Fingers turn this part to clamp and free the sliding lever of a bench press, by way of a standard M8 × 25 hexagon bolt (head 13 mm across flats and 5.3 mm high) that must turn with it. The bolt enters the end of a 27.94 mm shaft and presses on the lever 9 mm inside that end; the part must not touch the shaft when tight, and fingers need about 20 mm between its rim and the lever's 18 mm wide grips, whose axis lies 16 mm inside the shaft's end. Hands are often oily, and 5,000 are needed a year.

Oily fingers need something to push against, so the rim has six lobes, 32 mm across with valleys 3.5 mm deep. It is phenolic, moulded round the bolt's head: the hexagon cannot turn in it, and nothing has to be glued or pressed.

A hub 12 mm long covers the first part of the bolt and leaves 13 mm bare. Nine millimetres of that go into the shaft, so 4 mm of air is left when the lever is clamped. The same hub holds the rim 23 mm from the lever's grips, enough for fingers.

The hub is 15 to 16 mm across, which puts at least 3.5 mm of plastic round the thread. The low dome covers the head by 3.7 mm at its centre. Lobes and hub are tapered so that the part leaves the mould.

The model, in CadQuery:

```python
"""Knob. z = 0 is the rim's underside, where the bolt's head begins; the bolt points down, and the shaft's end is at z = -16 when the lever is clamped."""

from math import asin, cos, radians, sin
import cadquery as cq

M6 = 6
M8 = 8
HEXAGON = {M6: (10, 4), M8: (13, 5.3)}  # across flats, head height
STUD = 25
DRAFT = 1
KNOB_D, KNOB_T, LOBES, LOBE_R, VALLEY_R, VALLEY, DOME_D, DOME_H = 32, 8, 6, 3, 6.5, 3.5, 19, 2
KNOB_HUB_D, KNOB_HUB_L = 16, 12


def knob_outside():
    star = (
        cq.Sketch()
        .circle(KNOB_D / 2)
        .parray(KNOB_D / 2 + VALLEY_R - VALLEY, 0, 360, LOBES)
        .circle(VALLEY_R, mode="s")
        .reset()
        .vertices()
        .fillet(LOBE_R)
    )
    knob = (
        cq.Workplane("XY")
        .transformed(rotate=(0, 0, 180 / LOBES))
        .placeSketch(star)
        .extrude(KNOB_T, taper=DRAFT)
        .faces(">Z")
        .edges()
        .fillet(1)
    )
    recess = cq.Solid.makeCone(DOME_D / 2 - 0, DOME_D / 2 + 0.5, 1, cq.Vector(0, 0, KNOB_T - 1))

    # spherical dome, level at its top
    base, rim = KNOB_T - 1, DOME_D / 2 - 0.5
    dome_r = (rim**2 + DOME_H**2) / (2 * DOME_H)
    half = asin(rim / dome_r) / 2
    dome = (
        cq.Workplane("XZ")
        .moveTo(0, base)
        .lineTo(rim, base)
        .threePointArc(
            (dome_r * sin(half), base + DOME_H - dome_r * (1 - cos(half))),
            (0, base + DOME_H),
        )
        .close()
        .revolve()
    )
    hub = cq.Solid.makeCone(
        KNOB_HUB_D / 2 - 0.5, KNOB_HUB_D / 2, KNOB_HUB_L, cq.Vector(0, 0, -KNOB_HUB_L)
    )
    return knob.cut(cq.Workplane(obj=recess)).union(dome).union(cq.Workplane(obj=hub))


def hexagon(flats, height):
    corners = flats / cos(radians(30))
    prism = cq.Workplane("XY").polygon(6, corners).extrude(height)
    return (
        cq.Workplane("XY")
        .circle(corners / 2)
        .extrude(height)
        .edges("%CIRCLE")
        .chamfer(0.06 * flats)
        .intersect(prism)
    )


def make_bolt(d, length):
    return (
        cq.Workplane("XY")
        .circle(d / 2)
        .extrude(-length)
        .faces("<Z")
        .edges()
        .chamfer(0.6)
        .union(hexagon(*HEXAGON[d]))
    )


outside, stud = knob_outside(), make_bolt(M8, STUD)
result = outside.cut(stud)
```
